The base carries a servo motor's optical encoder. Distances run rearward from its joint with the motor; angles are about the axis, anticlockwise from x as seen from the front, with y up.

- Motor: bore 60, 3 deep; M4 threads at radius 44.5, 51° + 90°n.
- Cap: joint at 8.7, bore 73, 4 deep; M3 screws at radius 44.5, 35.5° + 90°n. Motor and cap carry the O-rings.
- One 3 mm dowel at radius 42.5, 63°, clocks all three.
- Spindle: head 24 diameter, back to 3.1; two bonded 8 x 16 x 5 bearings, with a wave washer 0.9 high between them, from 6.2 to 17.1.
- Code disc: 46 diameter, from 20.7 to 21.7.
- Lamp: 4.7 can, 5.4 rim seated at 13.5, at (0, −19), inserted from the front; its wires return to the board through a grommet made for a hole of 4.5.
- Board: at 23.3; screws M2.5 at radius 31, 30° + 120°n; 2 mm dowels at radius 31, 0° and 180°; its sensor must face the lamp.
- Up to 86 mm square; about 90 °C; 20,000 a year.

Posts, hub and flange rise from one floor, a shape that die casting gives almost finished. A380 fills thin sections and machines well. Draft is cast in; fits, joint faces, post tops and holes are cut afterwards.

Both bearings share one 16.025 mm bore turned from the rear, so they line up. The extra 0.025 mm leaves room for adhesive. A floor at 6.2 mm stops the first ring. The bore's root is turned to a radius of 0.1 mm, because a 688 bearing allows 0.2 mm at most: on a radius of 0.4 mm, as at the spigots' roots, the ring can ride and stop about 0.13 mm short of the floor, which brings the disc that much nearer the sensor.

A 59.94 mm spigot enters the motor, and one of 72.92 mm enters the cap. Both are plain, because the O-rings lie in the neighbours.

Five posts carry the board: three tapped M2.5 and two bored for 2 mm dowels, at radius 31. The dowels place the sensor over the lamp; screw clearance alone would let it wander. The posts stand well outside the disc.

The lamp sits in its own boss, bored 4.75 mm, which ends 1 mm short of the disc. A 4.5 mm hole beside it takes the wires back through the floor.

CAD program (build123d, mm):

```python
"""Encoder base.

z runs forward along the axis, from 0 at the motor's mounting face; the joint with the motor's rear bracket, from which the brief measures rearward, is at z = -94.3.
"""

import math
from functools import cache
from build123d import *

ENCODER_SEAT = -94.3
CAP_SEAT = -103
CAP_END = -132.5
STOCK = 0.5
LEAD_IN = 0.5
ROOT_R = 0.4
SEAT_ROOT_R = 0.1  # a 688 bearing allows 0.2 at most
SPIGOT_PLAY, LARGE_SPIGOT_PLAY = 0.06, 0.08
PITCH = {2.5: 0.45, 3: 0.5, 4: 0.7, 5: 0.8}
TAP_DRILL_POINT = 140
REAR_BEARING = (25, 52, 15)  # 6205, 14 kN
SPINDLE_BEARING = (8, 16, 5)  # 688
BOND_OVER = 0.025
REAR_BEARING_AT = -67.5
REAR_BEARING_REAR = REAR_BEARING_AT - REAR_BEARING[2]
MAIN_WAVE = (51.6, 43.5, 0.6, 2.4)  # outside, inside, sheet, working height
SPINDLE_WAVE = (15.6, 12.8, 0.15, 0.9)
REAR_BORE_FLOOR = REAR_BEARING_REAR - MAIN_WAVE[3]
ENCODER_SIDE, ENCODER_CORNER_D = 82, 99
ENCODER_SCREW_R = 44.5
BASE_SCREW_ANGLE, CAP_SCREW_ANGLE = 141, 125.5
BASE_SCREW_HOLE = 4.5
CAP_SCREW_THREAD = 6.3
ENCODER_PIN_R, ENCODER_PIN_ANGLE = 42.5, 63  # one dowel through the base clocks it on the bracket, and the cap on it
ENCODER_PIN_D = 3
REGISTER_D, REGISTER_DEEP = 60, 3  # base in the bracket
CAP_BORE, CAP_SPIGOT = 73, 3.5
SPINDLE_BEARING_AT = -100.5
SECOND_BEARING_AT = SPINDLE_BEARING_AT - SPINDLE_BEARING[2] - SPINDLE_WAVE[3]
SPINDLE_BORE_END = SECOND_BEARING_AT - SPINDLE_BEARING[2]
TRACK_AT = (0, -19)  # lamp and sensor
LAMP_HIGH = 6.2
LAMP_BOSS_R, LAMP_BOSS_TOP, LAMP_SEAT, LAMP_HOLE, LAMP_WAY = 4.3, -114, -107.8, 4.75, 5.6
LAMP_WIRE_AT, LAMP_WIRE_HOLE, BASE_FLOOR = (-10, -21.5), 4.5, -98
BOARD_AT = -117.6
BOARD_SCREW_R = 31
BOARD_SCREW_ANGLE = 30
BOARD_THREAD = 5.5
BOARD_PIN_D = 2
BOARD_PIN_SUNK = 4


def polar(radius, angle):
    return radius * math.cos(math.radians(angle)), radius * math.sin(math.radians(angle))


def pinwheel(x, y):
    return [(x, y), (-y, x), (-x, -y), (y, -x)]


BASE_SCREWS = pinwheel(*polar(ENCODER_SCREW_R, BASE_SCREW_ANGLE))
CAP_SCREWS = pinwheel(*polar(ENCODER_SCREW_R, CAP_SCREW_ANGLE))
BOARD_SCREWS = [polar(BOARD_SCREW_R, BOARD_SCREW_ANGLE + 120 * k) for k in range(3)]
BOARD_PINS = [(-BOARD_SCREW_R, 0), (BOARD_SCREW_R, 0)]
ENCODER_PIN_AT = polar(ENCODER_PIN_R, ENCODER_PIN_ANGLE)


def spigot(d, face, end, outside, inside):
    """A turned face with a spigot on it, from the spigot's end outward."""
    back = math.copysign(LEAD_IN, face - end)
    return [(inside, end), (d / 2 - LEAD_IN, end), (d / 2, end + back), (d / 2, face, ROOT_R), (outside, face)]


def seat(d, mouth, floor, outside, inside):
    """A bore with a lead-in and a floor, from its mouth inward."""
    ahead = math.copysign(LEAD_IN, floor - mouth)
    return [(outside, mouth), (d / 2 + LEAD_IN, mouth), (d / 2, mouth + ahead), (d / 2, floor, SEAT_ROOT_R), (inside, floor)]


BASE_REGISTER = spigot(REGISTER_D - SPIGOT_PLAY, ENCODER_SEAT, ENCODER_SEAT + REGISTER_DEEP - 0.3, 51, 26)
BASE_SPIGOT = spigot(CAP_BORE - LARGE_SPIGOT_PLAY, CAP_SEAT, CAP_SEAT - CAP_SPIGOT, 51, 35.2)
BASE_SEAT = seat(SPINDLE_BEARING[1] + BOND_OVER, SPINDLE_BORE_END - LEAD_IN, SPINDLE_BEARING_AT, 12.5, 6)
UP = (Align.CENTER, Align.CENTER, Align.MIN)


def section(*points):
    """Half a section through the axis."""
    with BuildSketch(Plane.XZ) as half:
        Polygon(*[p[:2] for p in points], align=None)
        for r, z, radius in (p for p in points if len(p) == 3):
            fillet(half.vertices().sort_by_distance((r, z, 0))[0], radius)
    return half.sketch


def beyond(outline, z):
    """What the lathe takes away between an outline and the level z."""
    return section(*outline, (outline[-1][0], z), (outline[0][0], z))


def band(inner, outer, z, high):
    return section((inner, z), (outer, z), (outer, z + high), (inner, z + high))


def level(z, way=1):
    return Plane((0, 0, z), x_dir=(1, 0, 0), z_dir=(0, 0, way))


def tap_drill(size, depth):
    """Diameter and full depth of the hole under a thread."""
    return size - PITCH[size], depth + 1.6 * PITCH[size]


def tapped_hole(size, depth):
    d, deep = tap_drill(size, depth)
    point = d / 2 / math.tan(math.radians(TAP_DRILL_POINT / 2))
    with BuildPart() as hole:
        revolve(section((0, 0), (size / 2, 0), (size / 2, -depth), (d / 2, -depth), (d / 2, -deep), (0, -deep - point)), Axis.Z)
    return hole.part


def cut_square(side, corner_d, z):
    with BuildSketch(level(z)) as outline:
        Rectangle(side, side)
        Circle(corner_d / 2, mode=Mode.INTERSECT)
        fillet(outline.vertices(), 2)
    return outline.sketch


@cache
def encoder_base_casting():
    face, back, floor = ENCODER_SEAT + STOCK, CAP_SEAT - STOCK, BASE_FLOOR
    nose, rim, hub_end = ENCODER_SEAT + REGISTER_DEEP + 0.2, CAP_SEAT - CAP_SPIGOT, SPINDLE_BORE_END - LEAD_IN - STOCK
    register, lip, bore = REGISTER_D / 2 + STOCK, CAP_BORE / 2 + STOCK, SPINDLE_BEARING[1] / 2 - STOCK
    with BuildPart() as base:
        extrude(cut_square(ENCODER_SIDE, ENCODER_CORNER_D, back), face - back, taper=1.5)
        revolve(band(0, 35, back, face - back), Axis.Z, mode=Mode.SUBTRACT)
        # register, floor, bearing hub and the spigot for the cap
        revolve(section((6.5, -98.3), (13.7, -98.3, 1), (14, face), (26.8, face), (27, nose), (register - 0.1, nose), (register, face), (lip, face), (lip, back),
                        (lip - 0.1, rim), (34, rim), (33.6, floor, 1.5), (17.4, floor, 1), (17, -102, 1), (11.8, -102, 1), (11.3, hub_end),
                        (bore + 0.2, hub_end), (bore - 0.3, SPINDLE_BEARING_AT - STOCK), (6.3, SPINDLE_BEARING_AT - STOCK)), Axis.Z)
        for places, top, r in ((BOARD_SCREWS + BOARD_PINS, BOARD_AT - STOCK, 3.1), ([TRACK_AT], LAMP_BOSS_TOP, LAMP_BOSS_R)):
            with Locations([(x, y, top) for x, y in places]):
                Cone(r, r + 0.55, floor + 0.5 - top, align=UP)
    return base.part


with BuildPart() as base:
    add(encoder_base_casting())
    revolve(beyond(BASE_REGISTER, REAR_BORE_FLOOR), Axis.Z, mode=Mode.SUBTRACT)
    revolve(beyond(BASE_SPIGOT, CAP_END), Axis.Z, mode=Mode.SUBTRACT)
    revolve(beyond(BASE_SEAT, CAP_END), Axis.Z, mode=Mode.SUBTRACT)
    split(bisect_by=level(BOARD_AT), keep=Keep.TOP)
    with Locations((*TRACK_AT, LAMP_BOSS_TOP)):
        Hole(LAMP_HOLE / 2, LAMP_HIGH + 1)
    with Locations([(x, y, BOARD_AT) for x, y in BOARD_PINS]):
        Hole(BOARD_PIN_D / 2, BOARD_PIN_SUNK + 1)
    with Locations((*TRACK_AT, LAMP_SEAT)):
        Cylinder(LAMP_WAY / 2, 20, align=UP, mode=Mode.SUBTRACT)
    for places, d in ((BASE_SCREWS, BASE_SCREW_HOLE), ([LAMP_WIRE_AT], LAMP_WIRE_HOLE), ([ENCODER_PIN_AT], ENCODER_PIN_D)):
        with Locations(places):
            Hole(d / 2, -CAP_END)
    for places, z, size, depth in ((CAP_SCREWS, CAP_SEAT, 3, CAP_SCREW_THREAD), (BOARD_SCREWS, BOARD_AT, 2.5, BOARD_THREAD)):
        with Locations([Location((x, y, z), (180, 0, 0)) for x, y in places]):
            add(tapped_hole(size, depth), mode=Mode.SUBTRACT)

result = base.part
```
